- Job: holds one battery down in its tray on a rover that drives over rocks.
- The battery weighs 22 kg. It is 240 mm wide across the strap and 185 mm high, with flat sides and top and 4 mm chamfers along the top edges.
- Datum: the middle of the tray's floor, on which the battery stands. Two M6 nuts are fixed in the floor, 141 mm each side of the datum.
- Two carrying handles stand on the battery's top, with 122 mm clear between them.
- The floor ends 157 mm each side of the datum, and a deck lies 38 mm above the battery.
- Load: jolts of 2 g, so up to 430 N upward.
- The battery must come out with one hex key.
- 10 a year.

A webbing strap would stretch and need retightening, so I bend a hat from 2.28 mm 5052 sheet, which takes a 3 mm inside radius without cracking.

- Inside it is 241 mm wide and 185 mm high: 0.5 mm clear of each side, and down on the top when the feet are screwed tight.
- It is 50 mm wide and passes between the handles with room for fingers.
- Each 30 mm foot ends 153 mm from the middle, inside the floor's edge. Its one 7 mm hole gives the M6 screw some play for the bends' tolerance.
- A foot bends between screw and leg: 215 N × 19 mm / (50 × 2.28² / 6) = 94 MPa, about half the sheet's yield.

The feet are bent first, while the blank is still flat enough to reach the press. Two screws free the battery.

The model, in build123d:

```python
"""Battery strap."""

from math import cos, radians, sin
from build123d import *

T2 = 2.28
BEND_R = 3
BATTERY = (270, 240, 185)
STRAP_SCREW_Y = 141


def polar(r, angle, centre=(0, 0)):
    return centre[0] + r * cos(radians(angle)), centre[1] + r * sin(radians(angle))


def bolt_circle(d, count, start=0):
    return [polar(d / 2, start + 360 * k / count) for k in range(count)]


def strip(start, way, thick, steps, plane=Plane.XY):
    """The section of bent sheet, left of a path of lengths and bends (angle to the left, inside radius)."""
    with BuildSketch(plane) as sketch:
        with BuildLine():
            Line(start, polar(thick, way + 90, start))
            for step in steps:
                if isinstance(step, tuple):
                    angle, inside = step
                    r = inside + thick if angle > 0 else -inside
                    centre = polar(r, way + 90, start)
                    for face in (r, r - thick):
                        ThreePointArc(*[polar(face, way - 90 + angle * f, centre) for f in (0, 0.5, 1)])
                    start, way = polar(r, way - 90 + angle, centre), way + angle
                else:
                    for face in (start, polar(thick, way + 90, start)):
                        Line(face, polar(step, way, face))
                    start = polar(step, way, start)
            Line(start, polar(thick, way + 90, start))
        make_face()
    return sketch.sketch


def boss(d, z0, z1, at=((0, 0),), mode=Mode.ADD):
    with Locations(*[(x, y, (z0 + z1) / 2) for x, y in at]):
        Cylinder(d / 2, abs(z1 - z0), mode=mode)


def bore(d, z0, z1, at=((0, 0),)):
    boss(d, z0, z1, at, Mode.SUBTRACT)


def hat_section(top, high, foot, thick, r, plane):
    """Sheet bent to a hat: feet on the plane's X axis, top wide and high outside."""
    leg, bend = high - 2 * (r + thick), r + thick
    return strip((-top / 2 - foot, 0), 0, thick, [foot - r, (90, r), leg, (-90, r), top - 2 * bend, (-90, r), leg, (90, r), foot - r], plane)


with BuildPart() as part:
    extrude(hat_section(BATTERY[1] + 2 * T2 + 1, BATTERY[2] + T2, 30, T2, BEND_R, Plane.YZ), 25, both=True)
    bore(7, 0, T2, bolt_circle(2 * STRAP_SCREW_Y, 2, 90))

result = part.part
```
